In a spin coater's bowl the spindle rises through a dome. This fixed part plugs the dome and is the standing half of a seal that never touches.

From the spindle axis, with z = 0 at the dome's top:

- Dome: bore 106.4 mm, 6 mm deep to a steel deck, with a lead-in that tapers from 107.4 mm over the top 1.5 mm; flat rim out to 114.3 mm.
- Motor pilot: 27.96 mm, standing 3 mm above the deck; the shaft through it is 17 mm.
- Deck: M4 cap heads (7 × 4 mm) on radius 45 and M3 threads on radius 19, both at 0, 90, 180 and 270°.
- Purge gas enters through the deck at radius 33.3, 135°, and must reach the shaft.
- Rotating half: 63.5 mm across, 12,000 rpm, underside at z = 14.5, with two grooves 2.6 mm wide and 4 mm deep at radii 23.8 and 28.2. Keep 0.5 mm clear of it.
- Resist and acetone run over the top and must not get below.
- Yearly need: 400.

Liquid lands on this part, so it is polypropylene, turned on both sides and then milled.

The running gap depends on being concentric with the spindle. A 28 mm pocket therefore fits the motor's pilot with 0.04 mm play, while the spigot keeps 0.15 mm all round in the dome. An O-ring with a 2.62 mm cord fills that gap, squeezed 16% between spigot and bore. Because it is squeezed radially, it doesn't lift the part against its screws.

Two ribs, 1.6 mm thick and 4 mm high, stand in the rotor's grooves with 0.5 mm clearance on each side and above. Outside them the top slopes down by about 10°, so liquid runs off into the bowl.

Underneath, a 4 mm wide channel leads the gas from the deck over the pilot to the shaft. Four 8 mm pockets clear the M4 heads. The M3 screws sit in counterbores, with 8.5 mm of plastic under their washers.

The model, in CadQuery:

```python
"""Stationary seal. Plugs the dome. Its O-ring is squeezed between spigot and bore, and so puts no load on the screws."""

import cadquery as cq

PILOT_D = 28
PILOT_H = 7
DECK_T = 4
DECK_DOWN = 6
DECK_SCREW_R = 45
FEED_R, FEED_ANGLE, FEED_W = 33.3, 135, 4
TOP_BEARING = (17, 22.8, 35, 10)
HUB_R, HUB_H, HUB_EDGE_H, HUB_SHOULDER = 57.15, 14, 6, (52, 10.5)
HUB_SCREW_R, HUB_SCREW_SEAT, HUB_COUNTERBORE, HEAD_ROOM = 19, 8.5, 7.5, (8, 4.5)
HUB_SOCKET_R = 53.2
HUB_SPIGOT_GAP = 0.15
HUB_RING_DOWN = 2.7
HUB_RING_H = 2.2
HUB_BORE, HUB_PILOT_H, FEED_H = TOP_BEARING[0] + 2, PILOT_H - DECK_T + 0.2, 5.2
RIB_RADII = (23.8, 28.2)
RIB_T = 1.6
RIB_H = 4
SLINGER_D = 63.5
RING = {"003": (1.42, 1.52), "008": (4.47, 1.78), "010": (6.07, 1.78), "011": (7.65, 1.78), "012": (9.25, 1.78), "014": (12.42, 1.78),
        "017": (17.17, 1.78), "020": (21.95, 1.78), "024": (28.3, 1.78), "028": (34.65, 1.78), "029": (37.82, 1.78),
        "031": (44.17, 1.78), "110": (9.19, 2.62), "117": (20.29, 2.62), "155": (101.27, 2.62), "173": (215.57, 2.62)}
GROOVE = {1.78: (2.4, 1.4), 2.62: (3.5, 2.1)}  # cord: groove's width, and the squeezed height
CLEARANCE = {2.5: 2.9, 3: 3.4, 4: 4.5, 5: 5.5, 6: 6.6}
HUB_SCREW = (3, 12)


def level(z):
    """A horizontal workplane at height z."""
    return cq.Workplane("XY", origin=(0, 0, z))


spigot_r, pilot_z = HUB_SOCKET_R - HUB_SPIGOT_GAP, HUB_PILOT_H - DECK_DOWN
seal = (
    cq.Workplane("XZ")
    .polyline([(PILOT_D / 2, -DECK_DOWN), (spigot_r, -DECK_DOWN), (spigot_r, 0), (HUB_R, 0), (HUB_R, HUB_EDGE_H), HUB_SHOULDER,
               (SLINGER_D / 2 + 1, HUB_H), (HUB_BORE / 2, HUB_H), (HUB_BORE / 2, pilot_z), (PILOT_D / 2, pilot_z)])
    .close()
    .revolve(360, (0, 0, 0), (0, 1, 0))
    .edges(cq.selectors.NearestToPointSelector((0, 0, HUB_EDGE_H))).fillet(4)
    .edges(cq.selectors.NearestToPointSelector((0, 0, HUB_SHOULDER[1]))).fillet(8)
)
for r in RIB_RADII:
    seal = seal.union(level(HUB_H).circle(r + RIB_T / 2).circle(r - RIB_T / 2).extrude(RIB_H))

# The O-ring's groove, inward from the bore that it seals on
groove_w = GROOVE[RING["155"][1]][0]
seal = seal.cut(
    level(-HUB_RING_DOWN - groove_w / 2).circle(HUB_SOCKET_R + 1).circle(HUB_SOCKET_R - HUB_RING_H).extrude(groove_w)
)

# Purge channel from the deck's feed to the shaft
seal = seal.cut(
    level(-DECK_DOWN)
    .transformed(rotate=(0, 0, FEED_ANGLE))
    .center(FEED_R / 2, 0)
    .slot2D(FEED_R + FEED_W, FEED_W)
    .extrude(FEED_H)
)

# Room for the heads of the deck's screws
seal = seal.cut(
    level(-DECK_DOWN).polarArray(DECK_SCREW_R, 0, 360, 4).circle(HEAD_ROOM[0] / 2).extrude(HEAD_ROOM[1])
)

seal = (
    seal.copyWorkplane(level(HUB_H))
    .polarArray(HUB_SCREW_R, 0, 360, 4)
    .cboreHole(CLEARANCE[HUB_SCREW[0]], HUB_COUNTERBORE, HUB_H + DECK_DOWN - HUB_SCREW_SEAT)
)

result = seal
```
